Two circuit boards, each 1.6 mm thick with a 2.2 mm hole, must be held exactly 16 mm apart by a single pillar in a small indoor robot. An M2 x 5 screw comes up through the lower board and an M2 nut 1.6 mm high sits on the upper one; the battery's face is 2.4 mm from the pillar's axis. A finger presses the upper board with 10 N at 14.9 mm from that axis, the screw is undone at every repair, and 500 pillars are needed a year.

With one pillar, the finger's 10 N becomes 149 N mm of bending. I saw the blank from reeded C360 brass rod, 3.2 mm across, which leaves 0.8 mm to the battery, and turn it.

The shoulders are 16 mm apart and set the spacing. The lower end is tapped M2 for 4.4 mm; the screw enters 3.4 mm after the board. The drill goes on to 5.8 mm so that the tap has room. Here the section is weakest in the body: 2.9 mm over the flute bottoms and 2 mm inside gives 149 / 1.85 mm³ = 81 MPa, which half-hard brass stands. Only 0.45 mm of wall is left at the flutes.

The upper end is a stud of 3.5 mm: board, nut and 0.3 mm to spare. A relief of 1.5 x 0.9 mm at its root lets the thread run out inside the board's thickness, so the shoulder seats flat and takes the bending.

The model, in build123d:

```python
"""Post."""

import math
from build123d import *

POST_L = 16
POST_D = 3.2
FLUTES = 16
FLUTE_DEEP = 0.15
FLUTE_R = 0.25
POST_THREAD = 2
POST_PITCH = 0.4
POST_THREAD_L = 4.4
POST_DRILL_L = 5.8
STUD_L = 3.5  # at the upper end, for the nut
RELIEF = (1.5, 0.9)  # at the stud's root: across, long
LEAD_IN = 0.3
ON_FLOOR = (Align.CENTER, Align.CENTER, Align.MIN)
HANGING = (Align.CENTER, Align.CENTER, Align.MAX)


def reeded_section():
    """Section of the drawn rod: round, with shallow round flutes."""
    with BuildSketch() as section:
        Circle(POST_D / 2)
        with PolarLocations(POST_D / 2 - FLUTE_DEEP + FLUTE_R, FLUTES):
            Circle(FLUTE_R, mode=Mode.SUBTRACT)
    return section.sketch


core = (POST_THREAD - POST_PITCH) / 2
point = core / math.tan(math.radians(59))
with BuildPart() as post:
    extrude(reeded_section(), amount=POST_L)
    with BuildSketch(Plane.XZ):  # tapped hole in the lower end
        Polygon((0, 0), (POST_THREAD / 2, 0), (POST_THREAD / 2, POST_THREAD_L), (core, POST_THREAD_L), (core, POST_DRILL_L), (0, POST_DRILL_L + point), align=None)
    revolve(axis=Axis.Z, mode=Mode.SUBTRACT)
    with Locations((0, 0, POST_L)):
        Cylinder(RELIEF[0] / 2, RELIEF[1], align=ON_FLOOR)
    with Locations((0, 0, POST_L + STUD_L)):
        Cylinder(POST_THREAD / 2, STUD_L - RELIEF[1], align=HANGING)
    chamfer(post.edges().group_by(Axis.Z)[-1], LEAD_IN)

result = post.part
```
